A printing cell with two robot arms has a steel base and a star of beams overhead. This upright carries no arm; it props the end of one beam. Heights are from its foot.

- The foot stands on a flat plate between two cheeks, 76 apart, 100 wide and 110 high. Four M12 bolts cross it on a 56 square centred at 60. In the middle of that square each cheek has a 25 mm hole, which goes on through the upright and stays empty.
- The beam, 75 wide and 100 high, butts against the inner face; its top is at 1,945, where the upright ends.
- Plates on both sides tie upright and beam, with four M12 on a 56 square centred at 1,770.
- The outer face takes a cable duct on two M6 screws, at 1,560 and 1,860. The inside can't be reached.
- Load: 600 N sideways at the upper joint, and 3 kN of pull when the cell is lifted.
- Indoors, with carbon dust. 25 a year.

The cheeks and the beam set the outside at 100 x 75, which leaves 0.5 mm of play on each side at the foot. S235 tube with a 5 mm wall, sawn to 1,945 and drilled, does the rest.

The side load bends it most at the upper row of foot bolts: 600 N x 1.68 m = 1,010 N m. With the bolt holes taken out of the section that gives about 40 MPa, far below the 235 MPa yield.

M12 preload would pull the hollow section in. Each bolt hole is therefore 18.25 mm through both walls, for an 18 mm tube to be welded in as a strut. A chamfer out to 23 mm holds the weld, so it can be dressed flush and the plates lie flat.

The duct's two holes are 9 mm and pass the outer wall only. They take M6 rivet nuts, which are set from outside. One 25 mm hole crosses the tube in the middle of the foot bolts.

The model, in FreeCAD:

```python
"""Post."""

import FreeCAD as App
import Part
from FreeCAD import Vector

TUBE, TUBE_WALL, TUBE_CORNER = 100, 5, 8
POST_DEPTH = 75
CASTER_HEIGHT = 130
DECK = CASTER_HEIGHT + TUBE
SOLE = (150, 130, 10)
POST_FOOT = DECK + SOLE[2]
BOLT_SQUARE, FOOT_BOLTS_Z, FOOT_HOLE = 56, 60, 25  # the hole between a post's foot bolts stays empty
CRUSH_HOLE = 18.25
WELD_CHAMFER = 23
RIVET_NUTS = {6: (9, 14), 8: (11, 17), 10: (13, 19)}  # hole and length, where a screw ends in a tube's wall
BEAM_Z = 2135
KNEE_REACH = 125
POST_TOP = BEAM_Z + TUBE / 2
DUCT_Z = 1950
DUCT_SCREWS = 150


def square_of(w, y=0):
    return [(i * w / 2, y + j * w / 2) for i in (-1, 1) for j in (-1, 1)]


def turned(profile, x, z):
    """Revolves (radius, height) points about the line along Y through x, z."""
    points = [Vector(x + radius, height, z) for radius, height in profile]
    section = Part.Face(Part.makePolygon(points + points[:1]))
    return section.revolve(Vector(x, 0, z), Vector(0, -1, 0), 360)


def slab(w, h, z0, z1, r):
    block = Part.makeBox(w, h, z1 - z0, Vector(-w / 2, -h / 2, z0))
    uprights = [e for e in block.Edges if e.BoundBox.ZLength > (z1 - z0) / 2]
    return block.makeFillet(r, uprights)


def box_tube(w, h, z0, z1, wall=TUBE_WALL, corner=TUBE_CORNER):
    return slab(w, h, z0, z1, corner).cut(slab(w - 2 * wall, h - 2 * wall, z0, z1, corner - wall))


POST_BOLTS = square_of(BOLT_SQUARE, y=POST_FOOT + FOOT_BOLTS_Z) + square_of(BOLT_SQUARE, y=BEAM_Z - KNEE_REACH)


def crush_holes(width, spots):
    """Through both walls, with a weld chamfer at each end."""
    r, mouth, half = CRUSH_HOLE / 2, WELD_CHAMFER / 2, width / 2
    profile = [(0, -half), (mouth, -half), (r, mouth - r - half), (r, half + r - mouth), (mouth, half), (0, half)]
    return [turned(profile, x, z) for x, z in spots]


def post_tube():
    """X points away from the cell's centre, z is the height above the floor."""
    tube = box_tube(TUBE, POST_DEPTH, POST_FOOT, POST_TOP)
    for hole in crush_holes(POST_DEPTH, POST_BOLTS):
        tube = tube.cut(hole)
    foot_hole = Part.makeCylinder(FOOT_HOLE / 2, 2 * POST_DEPTH, Vector(0, -POST_DEPTH, POST_FOOT + FOOT_BOLTS_Z), Vector(0, 1, 0))
    return tube.cut(foot_hole)


post = post_tube()
for way in (-1, 1):
    post = post.cut(Part.makeCylinder(RIVET_NUTS[6][0] / 2, TUBE, Vector(0, 0, DUCT_Z + way * DUCT_SCREWS), Vector(1, 0, 0)))

result = post
Part.show(result)
```
